Design the bracket that joins the rear axle frame of a driverless parcel vehicle to its chassis at a single ball bearing, about which the axle swings up to 7 degrees and rolls 5 degrees each way. From the bearing's centre, a horizontal M10 bolt runs across the vehicle through a ball 25.6 mm wide over its ends, the moving eye round the ball is 44 mm across and 15 mm thick, and the upright face of a chassis beam, 30 mm tall, lies 30 mm ahead. The axle pushes toward the beam with an estimated 6 kN at full bump, a kerb strike adds 2.8 kN either way along the bolt, road spray reaches everything, and we build 100 vehicles a year.

A fork takes both loads. No stock channel is 35 mm wide and 45 mm high with 4.5 mm walls, so it is milled from a solid block of S235, 32 x 35 x 45 mm. It needs only a slot, 26 mm wide and 40.5 mm deep, and a 10.2 mm cross hole, and it welds to the beam.

The gap is 26 mm, so the bolt draws the legs onto the 25.6 mm ball and all three act together. The load along the bolt sets the legs' thickness. Each takes 1,400 N and bends in an S over 25.5 mm: 1,400 x 12.75 / 108 mm³ = 165 MPa at the foot with 4.5 mm legs; at the hole the clamped ball backs them. With 3 mm it would be about 390 MPa, far past the yield of 235.

The forward thrust is milder: 6,000 / (2 x 4.5 x 10.2) = 65 MPa on the hole, and 21 MPa more at the foot. The bolt sits 30 mm from the base, which leaves 3.5 mm between the moving eye and the fork's web.

The model, in CadQuery:

```python
"""Apex clevis. The origin is the middle of the face that is welded to the beam.
z points back to the bearing's centre, 30 mm away, and the bolt lies along y."""

import cadquery as cq

CLEVIS_GAP = 26
CLEVIS_EYE = 30
CLEVIS_W = 32
CLEVIS_H = 45
APEX_CLEVIS_W = 35

width = APEX_CLEVIS_W
wall = (width - CLEVIS_GAP) / 2

result = (
    cq.Workplane("XY")
    .box(CLEVIS_W, width, CLEVIS_H, centered=(True, True, False))
    .cut(
        cq.Workplane("XY")
        .workplane(offset=wall)
        .box(40, CLEVIS_GAP, 50 - wall, centered=(True, True, False))
    )
    .cut(cq.Workplane("XZ").center(0, CLEVIS_EYE).circle(10.2 / 2).extrude(20, both=True))
)
```
